This insulator carries the live sockets of a battery tower's stack connector, and floats 0.8 each way to meet the pins from above. Datum: the roof's outer face, connector's middle; mm.

- Power and earth sockets at (0; -22, 0, 22): 9 across, tops at 18.8, press collars 10.5 x 6. Pins: 6.
- Signal sockets at (±9, ±11): 4.2 across, tops at 25.8, collars 5.6 x 6. Pins: 2.
- All collars end at -11, against a lock on two 2.9 screws at (0, ±38), seated at -17.5.
- Guide pins, 6 across with 3 mm noses, descend at (0, ±38) to 2.5. Plug bosses over the contacts end at 30.
- Shroud: opening 30.7 x 90.7. Its sponge, 41 x 101, ends at -8.5. Posts, 11 across at (0, ±58), end at -14.5 and take shoulder screws, 5 x 3.

Estimated, to be tested: sponge 100 N, mating 30 N, both downward. A 12 mm test finger mustn't reach 467 V. 300,000 yearly.

Live sockets must float, stay out of reach and keep a seal pressed. I mould the carrier in flame-retardant PBT-GF30, which insulates and is stiff.

- **Towers.** They end at 28, 2 mm below the plug's bosses. The power sockets lie 9.2 mm down, behind mouths that narrow to 6.4 mm, so a 12 mm finger stays out.
- **Guide sleeves** stand 3 mm higher than the towers. Their funnels open to 8.2 mm and catch a 3 mm nose up to 2.6 mm off centre.
- **Float.** Two cups hang on the shoulder screws. Their 6.6 mm holes give 0.8 mm each way round a 5 mm shoulder, and the cups clear the posts by more than that.
- **Skirt.** Sponge and mating push down 130 N between screws 116 mm apart. A bare 42 x 2.5 mm plate would sag 5 x 130 x 116³ / (384 x 9,000 x 55) = 5.3 mm and lose its seal. A skirt 10 mm deep and 1.8 mm thick stiffens it.

The model, in FreeCAD:

```python
"""Socket body. Hangs under the shroud by two cups, and closes its opening against a sponge ring."""

import math
import FreeCAD as App
import Part
from FreeCAD import Vector

DRAFT, FINE_DRAFT = 1, 0.5  # of moulded walls; of ribs and bores
MOULD_WALL, RIB, ROOT_R = 2.5, 1.8, 0.6  # of mouldings; the radius is at the feet of ribs and bosses
SMALL_PILOT = 2.3
SMALL_BOSS = 6.5
WALL = 3.5
SPONGE_SET = 2
CONTACT_PITCH, GUIDE_Y, FLOAT_Y = 22, 38, 58
SERIES, RETURN, EARTH = (0, -CONTACT_PITCH), (0, 0), (0, CONTACT_PITCH)
SIGNAL_X, SIGNAL_Y = 9, 11  # data pair and interlock pair
FLANGE_T = 3
COLLAR_H = 31
COLLAR_WALL = 2
FLOAT_Z, FLOAT_L, FLOAT_HOLE, FLOAT_CUP = -14.5, 3, 6.6, 17.5  # the socket floats 0.8 each way on two shoulders
SOCKET_PLATE, SOCKET_SKIRT = (42, 102, 9), 10  # the skirt keeps the plate flat on its seal
TOWER_H = 28
SEAT_L = 6
OVERTRAVEL = 2  # free beyond every pin and tower once the unit above has seated; this roof and that unit's floor may bow 1 together
POWER = dict(pin=6, tube=9, seat=10.5, tower=15, lip=9)  # the tower's lip keeps a finger 7 off the socket, and the socket's spring contact band in place
SIGNAL = dict(pin=2, tube=4.2, seat=5.6, tower=9, lip=2)
GUIDE_D = 6
GUIDE_SLEEVE = 10.5
GUIDE_TIP = 2.5
LOCK_OFF = 6.5
SOCKET_Z = -WALL - FLANGE_T - SPONGE_SET - MOULD_WALL
GUIDE_FLOOR = GUIDE_TIP - OVERTRAVEL


def pair(x, y=0):
    return [(-x, y), (x, y)]


def across(y, x=0):
    return [(x, -y), (x, y)]


def corners(x, y):
    return pair(x, -y) + pair(x, y)


POWER_CONTACTS, SIGNAL_CONTACTS = [SERIES, RETURN, EARTH], corners(SIGNAL_X, SIGNAL_Y)


def cones(r0, r1, z0, z1, at):
    """Upright cones, of radius r0 at z0 and r1 at z1, one at each place."""
    return [Part.makeCone(r0, r1, abs(z1 - z0), Vector(x, y, z0), Vector(0, 0, z1 - z0)) for x, y in at]


def disc(d, z0, z1, at, draft=DRAFT):
    """Round pads, d across at z0, that narrow toward z1."""
    return cones(d / 2, d / 2 - abs(z1 - z0) * math.tan(math.radians(draft)), z0, z1, at)


def cored(d, z0, z1, at):
    """A hole over a core pin, d across at half its depth."""
    return disc(d + abs(z1 - z0) * math.tan(math.radians(FINE_DRAFT)), z0, z1, at, FINE_DRAFT)


def oblong(w, h, r, z0, z1, grow=0):
    """A block with round corners, of full size at z0, that narrows toward z1."""
    w, h, r = w + 2 * grow, h + 2 * grow, r + grow
    inset = abs(z1 - z0) * math.tan(math.radians(DRAFT))
    x, y = w / 2 - r, h / 2 - r
    along_x = Part.makePolygon([Vector(-w / 2, -y, z0), Vector(w / 2, -y, z0),
                                Vector(w / 2 - inset, -y, z1), Vector(inset - w / 2, -y, z1),
                                Vector(-w / 2, -y, z0)])
    along_y = Part.makePolygon([Vector(-x, -h / 2, z0), Vector(-x, h / 2, z0),
                                Vector(-x, h / 2 - inset, z1), Vector(-x, inset - h / 2, z1),
                                Vector(-x, -h / 2, z0)])
    block = Part.Face(along_x).extrude(Vector(0, 2 * y, 0))
    parts = [Part.Face(along_y).extrude(Vector(2 * x, 0, 0))]
    low, high = (r, r - inset) if z1 > z0 else (r - inset, r)
    for i, (cx, cy) in enumerate([(x, y), (-x, y), (-x, -y), (x, -y)]):
        corner = Part.makeCone(low, high, abs(z1 - z0), Vector(cx, cy, min(z0, z1)), Vector(0, 0, 1), 90)
        parts.append(corner.rotated(Vector(cx, cy, 0), Vector(0, 0, 1), 90 * i))
    return block.multiFuse(parts).removeSplitter()


def round_roots(piece, z):
    """Rounds the feet of the round towers and bosses that stand free on the level z."""
    feet = [e for e in piece.Edges
            if isinstance(e.Curve, Part.Circle) and len(e.Vertexes) == 1 and abs(e.CenterOfMass.z - z) < 1e-4]
    return piece.makeFillet(ROOT_R, feet)


top, guides, floats, boss = SOCKET_Z + MOULD_WALL, across(GUIDE_Y), across(FLOAT_Y), SOCKET_Z - LOCK_OFF
sleeve_bore = GUIDE_D + 0.6

body = oblong(*SOCKET_PLATE, SOCKET_Z, top)
body = body.fuse(oblong(FLOAT_CUP, 2 * FLOAT_Y + FLOAT_CUP, 8, SOCKET_Z, top, 0.8)).removeSplitter()
body = body.multiFuse(
    disc(POWER["tower"], top, TOWER_H, POWER_CONTACTS)
    + disc(SIGNAL["tower"], top, TOWER_H, SIGNAL_CONTACTS)
    + disc(GUIDE_SLEEVE, top, COLLAR_H, guides, FINE_DRAFT)
).removeSplitter()
body = round_roots(body, top)

body = body.fuse(oblong(*SOCKET_PLATE, SOCKET_Z, SOCKET_Z - SOCKET_SKIRT)).removeSplitter()
body = body.cut(oblong(*SOCKET_PLATE, SOCKET_Z - SOCKET_SKIRT, SOCKET_Z, -RIB))
body = body.multiFuse(
    disc(FLOAT_CUP, SOCKET_Z, FLOAT_Z - FLOAT_L, floats)
    + disc(POWER["tower"], SOCKET_Z, boss + 1, POWER_CONTACTS)
    + disc(SMALL_BOSS, SOCKET_Z, boss, guides)
).removeSplitter()
body = round_roots(body, SOCKET_Z)

body = body.cut(disc(FLOAT_CUP - 2 * COLLAR_WALL, top, FLOAT_Z - 0.2, floats))
body = body.cut(cored(FLOAT_HOLE, FLOAT_Z, FLOAT_Z - FLOAT_L, floats))
body = body.cut(disc(POWER["seat"] + 0.6, boss + 1, SOCKET_Z, POWER_CONTACTS, FINE_DRAFT))
for size, at in ((POWER, POWER_CONTACTS), (SIGNAL, SIGNAL_CONTACTS)):
    mouth, lip = size["pin"] / 2 + 0.2, TOWER_H - size["lip"]
    throat = mouth + (size["lip"] - 1) * math.tan(math.radians(FINE_DRAFT))
    body = body.cut(cored(size["seat"], SOCKET_Z, SOCKET_Z + SEAT_L, at))
    body = body.cut(disc(size["tube"] + 1, SOCKET_Z + SEAT_L, lip, at, FINE_DRAFT))
    body = body.cut(cones(throat, mouth, lip, TOWER_H - 1, at))
    body = body.cut(cones(mouth, mouth + 1, TOWER_H - 1, TOWER_H, at))
body = body.cut(disc(sleeve_bore, COLLAR_H, GUIDE_FLOOR, guides, FINE_DRAFT))
body = body.cut(cones(0, sleeve_bore / 2 + 0.8, COLLAR_H - 5, COLLAR_H, guides))
body = body.cut(cored(SMALL_PILOT, boss, GUIDE_FLOOR - 3, guides))

result = body.removeSplitter()
Part.show(result)
```
